Design the case that holds a small two-stage gear train and carries its stepper. Datum: front face, on the motor's axis.

A front plate, 45.9 x 53.4 x 7 mm with 1.8 mm corners, sits flush in the front, held by four M2 screws at (±20.25, ±24). The motor's face lies 30 mm behind the datum: 22 mm pilot, 2 mm high, and M3 screws on a 31 mm square that come through from the front. Its pinion is 10 mm across. A 3 mm hardened axle stands 13.5 mm above the motor's axis, fixed at its rear end, with its front end in a hub behind the plate, and carries a 19 mm wheel and about 125 N at stall. A 23.5 mm gear turns 2.25 mm below the motor's axis. Hub and gears need the space from 7 to 23.9 mm.

From 15 mm back, a cover with a 43 x 50.5 mm inside and 5.6 mm corner bevels slips on, held by two M3 rods at (11, 23.2) and (-11, -23.2). Room: 52 x 60 mm. 500 a year.

Everything here is placed from one axis, so I mill the case from 6061 plate in two set-ups, front and back. At 500 a year a casting die isn't worth paying for, and the seats would need milling anyway.

The front is 49 x 56.5 mm, which leaves a 1.5 mm rim round the plate's recess. Behind 15 mm it steps down to a 42.5 x 50 mm spigot, 0.25 mm clear of the cover on each side and notched for the rods. The gear pocket is 39 mm square with a 20.5 mm bulge for the wheel. That leaves 1.75 mm of wall at the sides, 1.25 mm above the wheel and, at the thinnest, 1.1 mm between the pocket and the rod notches.

The pocket stops at 24 mm. Its 6 mm floor holds the axle in a 2.98 mm press hole and still has 3.8 mm behind the 2.2 mm deep pilot seat. An 11 mm hole passes the pinion. The motor screws cross the pocket's corners, so they need holes only in the floor.

The part in CadQuery (millimetres):

```python
"""Gear case. Origin: the front face, on the motor's axis."""

import math
import cadquery as cq

LEAD = 0.3  # lead-in chamfers and broken edges
M2 = (2, 0.4, 1.6, 2.2)
M3 = (3, 0.5, 2.5, 3.4)
MODULE = 0.5
PINION_TEETH = 18
WHEEL_TEETH = 36
LAY_TO_MOTOR = MODULE * (PINION_TEETH + WHEEL_TEETH) / 2
AXLE_D = 3
PIN_PRESS = 0.02
CASE_W, CASE_H, CASE_L, CASE_CORNER = 49, 56.5, 15, 1.5
CASE_RIM = 1.5
CASE_DEPTH = 30  # to the motor's face
POCKET_W, POCKET_CORNER, POCKET_DEPTH = 39, 5, 24
WHEEL_ROOM_D = 20.5
PINION_HOLE_D = 11
SPIGOT_PLAY = 0.25  # each side, in the extruded cover
NOTCH_W = 5.2  # lets the tie rods through
CORNER_X, CORNER_Y = 20.25, 24
CORNER_TAPPED, CORNER_DRILLED = 5.6, 6.6
PLATE_CORNER = 1.8
PLATE_T = 7
PLATE_W, PLATE_H = CASE_W - 2 * CASE_RIM, CASE_H - 2 * CASE_RIM
MOTOR_PITCH = 31
MOTOR_SEAT_D, MOTOR_SEAT_L = 22.05, 2.2
COVER_W = PLATE_W
COVER_H = PLATE_H
COVER_WALL, COVER_BEVEL, COVER_EDGE = 1.5, 6.5, 0.6
TIE_X = 11
TIE_Y = 23.2
TIE_RODS = [(TIE_X, TIE_Y), (-TIE_X, -TIE_Y)]


def rounded_block(width, height, corner, depth):
    """A block with rounded corners, from the front face back."""
    return cq.Workplane("XY").rect(width, height).extrude(-depth).edges("|Z").fillet(corner)


def cover_block(inset, depth):
    """The cover's bevelled outline, or a parallel to it, from the front face back."""
    return (
        cq.Workplane("XY")
        .rect(COVER_W - 2 * inset, COVER_H - 2 * inset)
        .extrude(-depth)
        .edges("|Z")
        .chamfer(COVER_BEVEL - inset * (2 - math.sqrt(2)))
        .edges("|Z")
        .fillet(COVER_EDGE)
    )


def spigot():
    """What enters the cover, notched for the tie rods."""
    length = CASE_DEPTH - CASE_L
    notches = (
        cq.Workplane("XY")
        .pushPoints([(x, y + math.copysign(NOTCH_W / 2, y)) for x, y in TIE_RODS])
        .slot2D(2 * NOTCH_W, NOTCH_W, 90)
        .extrude(-length)
    )
    return cover_block(COVER_WALL + SPIGOT_PLAY, length).cut(notches).translate((0, 0, -CASE_L))


CORNER_SCREWS = [(i * CORNER_X, j * CORNER_Y) for j in (-1, 1) for i in (-1, 1)]
MOTOR_SCREWS = [(i * MOTOR_PITCH / 2, j * MOTOR_PITCH / 2) for j in (-1, 1) for i in (-1, 1)]


def gear_pocket():
    wheel_room = (
        cq.Workplane("XY")
        .center(0, LAY_TO_MOTOR)
        .circle(WHEEL_ROOM_D / 2)
        .extrude(-POCKET_DEPTH)
    )
    return rounded_block(POCKET_W, POCKET_W, POCKET_CORNER, POCKET_DEPTH).union(wheel_room)


motor_seat = (
    cq.Workplane("XY", origin=(0, 0, -CASE_DEPTH))
    .circle(MOTOR_SEAT_D / 2)
    .extrude(MOTOR_SEAT_L)
)

case = (
    rounded_block(CASE_W, CASE_H, CASE_CORNER, CASE_L)
    .union(spigot())
    # recess that locates the front plate
    .cut(rounded_block(PLATE_W, PLATE_H, PLATE_CORNER, PLATE_T))
)
case = case.faces(">Z").edges().chamfer(LEAD)
case = case.faces("<Z").edges().chamfer(LEAD)
case = (
    case.cut(gear_pocket())
    .pushPoints([(0, 0)])
    .hole(PINION_HOLE_D)
    .cut(motor_seat)
    .pushPoints([(0, LAY_TO_MOTOR)])
    .hole(AXLE_D - PIN_PRESS)
    .pushPoints(MOTOR_SCREWS)
    .hole(M3[3])
    .pushPoints(TIE_RODS)
    .hole(M3[0])
    .pushPoints(CORNER_SCREWS)
    .hole(M2[2], PLATE_T + CORNER_DRILLED)
    .pushPoints(CORNER_SCREWS)
    .hole(M2[0], PLATE_T + CORNER_TAPPED)
)

result = case
```
